Design the pivot for the folding lid stays of a portable record player: four to a set, 40,000 a year. Each is fixed in a 3.6 mm hole in 1.52 mm steel sheet and carries a link 1.52 mm thick with a 5.2 mm eye, a flat washer 1 mm thick and a wave washer of 0.5 mm stock, both 10 mm outside and 5.3 mm inside. The link must turn by hand with steady friction and never come off, under a side load of about 10 N. Behind the sheet there is 1.5 mm of free depth, or else a 6.5 mm hole in a wooden wall.

Forty thousand small round pieces with a head and steps call for cold heading, in soft C10C steel that can also be riveted over.

The shoulder is 4.95 mm across, for an easy turn in the 5.2 mm eye. Its length sets the friction: 3.27 mm, less 1.52 for the link and 1 for the washer, leaves 0.75 mm for the wave washer. That keeps it squeezed without crushing it flat. Because the shoulder seats on the sheet, setting the rivet can't pinch the link.

The 9 mm head, 1.2 mm thick, covers the eye and holds the stack. The 3.5 mm tail passes through the sheet and is set to a head 5.2 mm across and 1 mm high, which fits both the 1.5 mm gap and the 6.5 mm hole. Bronze paint finishes it.

The part in CadQuery (millimetres):

```python
"""Long rivet."""

import cadquery as cq

THICK = 1.52
TAIL = 3.5
TAIL_HEAD = 5.2
TAIL_RISE = 1
SHOULDER = 4.95


def stepped(z, *steps):
    """The (r, z) profile of a round piece that rises from z in (diameter, length) steps."""
    profile = [(0, z)]
    for d, length in steps:
        profile += [(d / 2, z), (d / 2, z + length)]
        z += length
    return profile + [(0, z)]


def turned(profile):
    return cq.Workplane("XZ").polyline(profile).close().revolve(360, (0, 0, 0), (0, 1, 0))


LONG_RIVET = ((SHOULDER, THICK + 1.75), (9, 1.2))  # link, washer and a squeezed wave washer
steps = LONG_RIVET
tail = TAIL
head = TAIL_HEAD

result = turned(stepped(-THICK - TAIL_RISE, (head, TAIL_RISE), (tail, THICK), *steps))
```
